- Covers the keys of a robotic mower, and keeps its safety key in place when the mower is turned over.
- Datum: deck plane; u forward, v left, w up, mm.
- Console below: top at w 17, from u 3 to the hinge, v ±56, narrowing to ±49 at u 205.
- Hinge pin, 4 mm, at u 217, w 8, between console cheeks whose faces stand at v ±31.1. A spring round the pin, 8 mm across and within v ±9, pushes the lid open. Opens 60°: the nose then reaches 5 mm below the deck plane, into a hollow whose rear wall, from u 220.5, stops it.
- Safety key: grip from u 65 to 79 at v 0, top at w 33.5.
- The stop button, behind u 3, holds the lid down with a hook 33 wide. The hook's edge is at u 1.7, w 30; its face rises forward at 52°.
- A contact under (78, -28) must sense a 6 × 3 magnet at w 17.6.
- A satellite antenna lies under u 155.
- Slaps, stones, sun, hose; 0–50 °C.
- 6,000 a year, glossy.

The antenna rules out metal, and stones and slaps ask for a tough plastic. Polycarbonate gives both, and comes glossy from a polished mould. It must be a UV-stabilised grade, as plain polycarbonate yellows and turns brittle in the sun.

The top is a dome, curved 1,500 mm along and 240 mm across and highest at w 37, so it sheds water and is stiff at 2.2 mm. Over the rear end of the safety key its underside passes 0.9 mm above the grip. The key can't leave its socket while the lid is shut.

At the front the nose narrows to fit between the cheeks and carries two lugs, each of three ribs at a pitch of 6 mm. A rib is 1.3 mm thick at the dome and 0.8 mm at the pin, where the three together have 2.5 mm. Their 4.25 mm holes turn freely on the pin. Two slides form them. The outer rib stands 0.7 mm from its cheek there and guides the lid sideways. It runs straight down from the dome, so the mould's core draws freely; a collar round its hole would lock the lid on the core.

At the rear a tongue 30 mm wide reaches 1.9 mm behind the hook's edge. Its upper face has the hook's slope, with 0.6 mm of play. Two small feet at v ±36 land on the console, so the lid's edge doesn't. A round cup under the dome takes the magnet.

What meets the dome from below may be 1.3 mm thick there, 60% of the dome's wall. Solid lugs of 3.8 mm, a cup wall of 2.2 mm or feet of 1.8 mm would leave sink marks in its gloss. That is why the lugs are split into ribs, and why the feet and the cup's wall are 1.3 mm at the dome too. The cup is 7.6 mm across at its mouth, with a 5.6 mm hole above the magnet. Between the ribs of a lug the mould has 4.7 mm of steel, over twice the dome's wall, so it stays cool; the inner ribs still clear the spring by 8.5 mm.

CAD program (build123d, mm):

```python
"""Lid."""

import functools
import math
from build123d import *

DRAFT = 1
LEAST_DRAFT = 0.6
MAGNET_D, MAGNET_H = 6, 3
PIN_PLAY = 0.25
GLUE_GAP = 0.15
LID = [(3, -56, 2), (170, -54, 200), (231, -46, 34)]
CONSOLE_H = 17
LID_PIVOT = (217, 8)
LID_PIN = (4, 70)
LID_FOOT, LID_BAND, LID_BEVEL, LID_WALL = 17.5, 24, 35, 2.2
LID_CROWN, LID_CROWN_R = (100, 37), (1500, 240)  # its highest point (u, w); its radii along and across
LID_APRON_Y = 30.8
LID_APRON_FOOT = 7
LID_APRON_LEAN = 5.5
LID_RIB_T = 1.45  # of lugs and feet at the crown's height; where they meet the dome it is 1.3, which its gloss hides
LID_LUG_RIBS = [(18, 20), (24, 20), (30, 10)]  # the three ribs of a lug: v, and their reach ahead of the pin; the outer one ends inside the nose's wall
LID_CHEEK_Y = 31.1
LID_MAGNET_AT = (78, -28, 17.6)
STOP_HOOK = (1.7, 30)
STOP_HOOK_ANGLE = 52
STOP_CATCH = 1.9


def tan(degrees):
    return math.tan(math.radians(degrees))


def both(points):
    """Places on the right side, followed by the same on the left."""
    return [*points, *((p[0], -p[1], *p[2:]) for p in reversed(points))]


def oblong(length, width, radius, x=0, y=0):
    return [(x + i * length / 2, y + j * width / 2, radius) for i, j in ((-1, -1), (1, -1), (1, 1), (-1, 1))]


def hand(corners):
    """1 if the corners run counterclockwise, else -1."""
    return 1 if sum(a[0] * b[1] - a[1] * b[0] for a, b in zip(corners, [*corners[1:], corners[0]])) > 0 else -1


def outline(corners, plane=Plane.XY):
    """A face through the corners (u, v) or (u, v, radius)."""
    corners = corners[::hand(corners)]
    spots, runs = [Vector(c[0], c[1]) for c in corners], []
    for k, corner in enumerate(corners):
        here, radius = spots[k], corner[2] if len(corner) > 2 else 0
        back, on = (spots[k - 1] - here).normalized(), (spots[(k + 1) % len(spots)] - here).normalized()
        half = math.radians(back.get_angle(on)) / 2
        runs.append([here + back * (radius / math.tan(half)), here + (back + on).normalized() * (radius / math.sin(half) - radius), here + on * (radius / math.tan(half))] if radius > 0 else [here])
    edges = []
    for run, following in zip(runs, runs[1:] + runs[:1]):
        edges += [Edge.make_three_point_arc(*run)] if len(run) == 3 else []
        edges += [Edge.make_line(run[-1], following[0])] if (run[-1] - following[0]).length > 1e-6 else []
    return plane * Face(Wire(edges))


def inset(corners, by):
    """The same outline, moved inward."""
    spots = [Vector(c[0], c[1]) for c in corners]
    way, moved = hand(corners), []
    for k, corner in enumerate(corners):
        a, b = (spots[k] - spots[k - 1]).normalized(), (spots[(k + 1) % len(spots)] - spots[k]).normalized()
        spot = spots[k] + Vector(0, 0, way).cross(a + b) * (by / (1 + a.dot(b)))
        radius = corner[2] if len(corner) > 2 else 0
        moved.append((spot.X, spot.Y, radius and max(radius - by * math.copysign(1, way * a.cross(b).Z), 0.8)))
    return moved


def tapered(corners, z0, z1, draft=DRAFT, edge=0):
    """A drafted prism that has this outline at z0 and narrows toward z1, where its edge is rounded."""
    flip = 1 if z1 > z0 else -1
    body = Solid.extrude_taper(outline([(c[0], flip * c[1], *c[2:]) for c in corners]), (0, 0, abs(z1 - z0)), draft)
    if edge:
        body = body.fillet(edge, body.faces().sort_by(Axis.Z)[-1].edges())
    return Pos(0, 0, z0) * Rot(90 - 90 * flip, 0, 0) * body


def peg(x, y, d, z0, z1, draft=LEAST_DRAFT):
    """A drafted round boss or core pin from its root at z0 to its tip at z1, where it is d across."""
    return Solid.make_cone(d / 2 + abs(z1 - z0) * tan(draft), d / 2, abs(z1 - z0), Plane((x, y, z0), x_dir=(1, 0, 0), z_dir=(0, 0, z1 - z0)))


def pin(x, y, d, z0, z1):
    return Solid.make_cylinder(d / 2, abs(z1 - z0), Plane((x, y, min(z0, z1))))


def slab(length, width, x, y, z0, z1):
    return Solid.make_box(length, width, z1 - z0, Plane((x - length / 2, y - width / 2, z0)))


def sideways(corners, half=70):
    """A prism across the mower, with this outline in (x, z)."""
    return Solid.extrude(outline(corners, Plane.XZ.offset(half)), (0, 2 * half, 0))


def rib(a, b, thickness, z0, z1, draft=LEAST_DRAFT):
    """A drafted rib from a to b with its root at z0."""
    side = Vector(0, 0, 1).cross(Vector(*b) - Vector(*a)).normalized() * (thickness / 2)
    return tapered([(a[0] - side.X, a[1] - side.Y), (b[0] - side.X, b[1] - side.Y), (b[0] + side.X, b[1] + side.Y), (a[0] + side.X, a[1] + side.Y)], z0, z1, draft)


def across(pivot, d, half):
    """A round across the mower, through a pivot (u, w)."""
    return Plane((pivot[0], 0, pivot[1]), x_dir=(1, 0, 0), z_dir=(0, 1, 0)) * pin(0, 0, d, -half, half)


def hook_face(lower=0):
    return Plane((STOP_HOOK[0], 0, STOP_HOOK[1] - lower), z_dir=(-tan(STOP_HOOK_ANGLE), 0, 1))


@functools.cache
def lid_body():
    (crown_u, crown_w), (along_r, across_r), (pivot_u, pivot_w), rear = LID_CROWN, LID_CROWN_R, LID_PIVOT, LID[0][0]

    def dome(wall):
        """A band and a bevel under a top that is curved both ways."""
        plan = lambda w: inset(both([(rear - 30, LID[0][1] - 0.4), *LID[1:]]), wall + (w - LID_FOOT) * tan(2))
        band, top = LID_BAND - wall * 0.33, crown_w - wall
        body = tapered(plan(0), 0, band, 2) + tapered(plan(band), band, crown_w + 1, LID_BEVEL)
        edge = top - across_r + math.sqrt(across_r**2 - 70**2)
        section = Face(Wire([Edge.make_three_point_arc((crown_u, -70, edge), (crown_u, 0, top), (crown_u, 70, edge)),
                             *Wire.make_polygon([(crown_u, 70, edge), (crown_u, 70, -5), (crown_u, -70, -5), (crown_u, -70, edge)], close=False).edges()]))
        spine = Axis((crown_u, 0, crown_w - along_r), (0, 1, 0))
        return (body & Solid.revolve(section.rotate(spine, -6), 12, spine)).split(Plane((rear + wall, 0, LID_FOOT), z_dir=(1, 0, -tan(2))), keep=Keep.TOP)

    room = dome(1)
    lug = sideways([(pivot_u - 6.5, crown_w), (pivot_u - 5, pivot_w - 5, 4.5), (pivot_u + 4, pivot_w - 5, 3), (pivot_u + 6.5, LID_APRON_FOOT + 0.4), (pivot_u + 20, LID_APRON_FOOT + 0.4), (pivot_u + 20, crown_w)])
    apron = tapered(oblong(60, 2 * LID_APRON_Y, 0, pivot_u), LID_FOOT, 0, LID_APRON_LEAN)
    with BuildPart() as lid:
        add(dome(0).split(Plane.XY.offset(LID_APRON_FOOT), keep=Keep.TOP))
        add(dome(LID_WALL), mode=Mode.SUBTRACT)
        add(slab(300, 140, crown_u, 0, 0, LID_FOOT) - apron, mode=Mode.SUBTRACT)
        add([rib((pivot_u - 10, v), (pivot_u + reach, v), LID_RIB_T, crown_w, 0) & lug & room for y, reach in LID_LUG_RIBS for v in (-y, y)])  # the cut above would thin the outer ribs
        tip, under = STOP_HOOK[0] - STOP_CATCH, STOP_HOOK[1] - 4.4
        add(tapered(oblong(4.4, 30, 0, tip + 2.1), under, STOP_HOOK[1] + 1, 4).split(hook_face(0.6), keep=Keep.BOTTOM))  # the tongue that the stop button holds
        add(tapered(oblong(12, 60, 0, rear), LID_FOOT - 1, under, 3), mode=Mode.SUBTRACT)
        u, v, w = LID_MAGNET_AT
        add((peg(u, v, MAGNET_D + 1.6, crown_w, w) & room) - pin(u, v, MAGNET_D + GLUE_GAP, w, w + MAGNET_H) - peg(u, v, MAGNET_D - 0.74, w, crown_w))  # the hole is 5.6 across over the magnet
        add([rib((rear + 0.8, v), (rear + 9, v), LID_RIB_T, crown_w, CONSOLE_H) & room for v in (-36, 36)])  # feet
    return lid.part


with BuildPart() as lid:
    add(lid_body())
    add(across(LID_PIVOT, LID_PIN[0] + PIN_PLAY, LID_CHEEK_Y), mode=Mode.SUBTRACT)

result = lid.part
```
